We need 200 pinions a year to turn the slewing ring of an AGV wheel module. The ring has 180 outer teeth of module 1.75 and a 20° pressure angle. Its axis is 189 mm from the pinion's.

Measure along the gearbox shaft from its shoulder, which is 30 mm across. The ring's teeth lie from 6 to 34 mm. The shaft is 25 mm in diameter and ends at 31 mm, with an 8 × 7 × 25 mm key and an M6 thread in its end. A 32 mm washer under that screw must clamp the pinion against the shoulder.

The gearbox goes in with the pinion already fitted, through a 70 mm hole. The pinion carries 74 N m continuously and 180 N m at peak, in both directions, greased but open to factory dust.

The centre distance settles the tooth count: 2 × 189 / 1.75 − 180 = 36. The tips are then 66.5 mm across and pass the 70 mm hole.

A plain hub, 40 mm across, fills the first 6 mm, so the teeth start level with the ring's. They are 26 mm wide and lie wholly within its face. At 74 N m the tooth force is 2,350 N, which gives about 136 MPa at the root, and about 330 MPa at peak.

The pinion is 32 mm long, 1 mm more than the shaft, so the end washer clamps the pinion and not the shaft's end. The keyway runs right through and can be broached in one pass. It leaves 4.2 mm of wall in the hub over the middle of its floor, and 3.7 mm at its corners.

I turn and hob it from 16MnCr5, then case-harden it, because open teeth in dust need a hard flank over a tough core. The bore is ground after hardening.

CAD program (build123d, mm):

```python
"""Steering pinion."""

import math
from build123d import *

EDGE = 0.5  # chamfer on the bore's mouths, the hub's rim and the tips at both ends of the teeth
PRESSURE_ANGLE = 20
SHAFT_D = 25  # the gearbox's output shaft
KEY_W = 8
KEY_HUB = 3.3
RING_MODULE = 1.75
RING_PROUD = 6
STEER_TEETH, STEER_BACKLASH = 36, 0.15  # the pinion
STEER_FACE, STEER_HUB_D = 26, 40


def polar(radius, degrees):
    return radius * math.cos(math.radians(degrees)), radius * math.sin(math.radians(degrees))


def chamfered(corners):
    """The (diameter, z) points of a turned outline; a third number breaks that corner by so much."""
    points = []
    for k, (d, z, *edge) in enumerate(corners):
        if not edge:
            points.append((d, z))
            continue
        for other in (corners[k - 1], corners[(k + 1) % len(corners)]):
            way = Vector((other[0] - d) / 2, other[1] - z).normalized() * edge[0]
            points.append((d + 2 * way.X, z + way.Y))
    return points


def half_section(corners):
    """The sketch that is revolved about z."""
    with BuildSketch(Plane.XZ) as section:
        with BuildLine():
            Polyline(*[(d / 2, z) for d, z in chamfered(corners)], close=True)
        make_face()
    return section.sketch


def involute(radius, base):
    angle = math.acos(min(base / radius, 1))
    return math.tan(angle) - angle


def gear_outline(module, teeth, backlash, addendum=1, dedendum=1.25):
    """An involute spur gear with a tooth on +x."""
    pitch = module * teeth / 2
    base, root, tip = pitch * math.cos(math.radians(PRESSURE_ANGLE)), pitch - dedendum * module, pitch + addendum * module
    half = lambda r: math.degrees((math.pi * module / 2 - backlash) / 2 / pitch + involute(pitch, base) - involute(r, base))
    edges, step = [], 360 / teeth
    for k in range(teeth):
        rise, fall = ([polar(r, k * step + way * half(r)) for r in (root, pitch, tip)[::-way]] for way in (-1, 1))
        edges += [Edge.make_three_point_arc(*rise), Edge.make_line(rise[-1], fall[0]), Edge.make_three_point_arc(*fall),
                  Edge.make_line(fall[-1], polar(root, (k + 1) * step - half(root)))]
    return Face(Wire(edges))


STEER_TIP_D = RING_MODULE * (STEER_TEETH + 2)
STEER_PINION_L = RING_PROUD + STEER_FACE
STEERING_PINION = [(SHAFT_D, 0, EDGE), (STEER_HUB_D, 0, EDGE), (STEER_HUB_D, RING_PROUD), (STEER_TIP_D, RING_PROUD, EDGE),
                   (STEER_TIP_D, STEER_PINION_L, EDGE), (SHAFT_D, STEER_PINION_L, EDGE)]


def hub_keyway(low, high):
    """DIN 6885, on +x."""
    return Solid.make_box(SHAFT_D / 2 + KEY_HUB, KEY_W, high - low, Plane((0, -KEY_W / 2, low)))


with BuildPart() as pinion:
    revolve(half_section(STEERING_PINION), Axis.Z)
    extrude(gear_outline(RING_MODULE, STEER_TEETH, STEER_BACKLASH), STEER_PINION_L, dir=(0, 0, 1), mode=Mode.INTERSECT)
    add(hub_keyway(0, STEER_PINION_L), mode=Mode.SUBTRACT)

result = pinion.part
```
